Each bearing of our fan motor sits in a small oil chamber, and this part closes it: two per motor, 1 million a year.

Datum is the plane where it meets the rim of the bearing spring; "down" is away from the chamber. The spring is hard 301 strip, 0.15 mm thick and 19 mm across. Six fingers run in from radius 8.3 to 3.9. The bush already bends their tips down 0.25 mm, and a knock bends them more; they must be stopped before about 1,200 MPa. The spring's rim has to be clamped against a ledge that starts at radius 8.8. The housing's collar has a 19.2 mm bore, and its edge is turned over by heat to bear on this part 1.5 mm below datum. The bush, a ball of 4.5 mm radius centred 2.15 mm above datum, pokes through the middle and must stay free to tilt. Expect oil, and -30 °C.

The cap needs a raised rim to clamp the spring and a floor that catches the fingers, so it is a shallow dished ring. I mould it in PBT-GF30 V0, which stands oil; a straight pull suits a mould with many cavities.

It is 19 mm across, 0.1 mm clear of the collar all round, and 1.5 mm thick to meet the turned lip. The rim clamps the spring outside radius 8.8. Inside that the floor slopes down to 0.5 mm below datum at the hole.

That depth comes from the fingers. They are 4.4 mm long, and at 0.5 mm deflection the root stress is 3 x 190,000 x 0.15 x 0.5 / (2 x 4.4²) = 1,100 MPa, just under the limit. The tips can therefore move another 0.25 mm from their working position and no further.

The hole is 8 mm. At the floor's edge the ball's radius is 3.6 mm, which leaves over 0.3 mm for the bush to tilt.

CAD program (CadQuery, mm):

```python
"""Wick cap. z = 0 is the ledge that clamps the spring's rim; in a knock the sloping floor stops the fingers before they take a set."""

from math import radians, tan
import cadquery as cq

DRAFT = 0.5
WELL_D = 17.6
SPRING_D = 19
CAP_T, CAP_HOLE, CAP_STOP = 1.5, 8, 0.5


def lean(height):
    """How far a drafted wall leans over that height."""
    return height * tan(radians(DRAFT))


cap = (
    cq.Workplane("XZ")
    .polyline([
        (CAP_HOLE / 2, -CAP_T),
        (SPRING_D / 2 - lean(CAP_T), -CAP_T),
        (SPRING_D / 2, 0),
        (WELL_D / 2, 0),
        (WELL_D / 2 - 0.5, -0.15),
        (CAP_HOLE / 2, -CAP_STOP),
    ])
    .close()
    .revolve(360, (0, 0, 0), (0, 1, 0))
)

result = cap
```
